- Function: joins two rails at each corner of three rectangular stand frames, and takes a levelling foot at eight of the twelve corners.
- Datum: the frame's outer corner, with x along the side rail and y along the cross rail.
- Rails: 50 x 50 x 3 mm steel tube, with their outer faces on y = 0 and x = 0. They are sawn to suit this part.
- Sheets above have this corner cut off by 28 mm at 45°; nothing may stick out past them.
- Foot: M12 stud with a 52 mm plate. A castor at x = 85, y = 14 sweeps a radius of 46 mm, and the foot must clear it by 4 mm.
- Load: the heaviest stand is estimated at 270 kg. On an uneven floor two feet carry it, 1.3 kN each.
- Left and right corners should take the same part.
- Dry cleanroom; 480 a year.

The foot's place decides the shape. Plate and castor need 26 + 46 + 4 = 76 mm between their axes. At x = 22, y = 57 the foot has √(63² + 43²) = 76 mm. That point lies outside a 50 mm square corner, so the block runs on to y = 70.

A solid block gives the M12 thread 50 mm of length, where a tube's wall would give 3. It also closes the ends of both rails and offers full faces to weld them to.

I saw it from 50 mm square S235 bar, which matches the rails and needs only a 70 mm cut. The outer corner is then milled off by 28 mm at 45°, in line with the sheets above. The thread goes right through, so the block can be turned over to serve left and right corners. It is powder coated with the welded frame.

The part in CadQuery (millimetres):

```python
"""Corner block."""

import cadquery as cq

FOOT_THREAD = 12
TUBE = 50
CORNER_L = 70
CORNER_CUT = 28
FOOT_SPOT = (22, 57)

corner = (
    cq.Workplane("XY")
    .polyline([(CORNER_CUT, 0), (TUBE, 0), (TUBE, CORNER_L), (0, CORNER_L), (0, CORNER_CUT)])
    .close()
    .extrude(TUBE / 2, both=True)
)

# for a levelling foot or an eye bolt
corner = corner.cut(
    cq.Workplane("XY").moveTo(*FOOT_SPOT).circle(FOOT_THREAD / 2).extrude(TUBE / 2, both=True)
)

result = corner
```
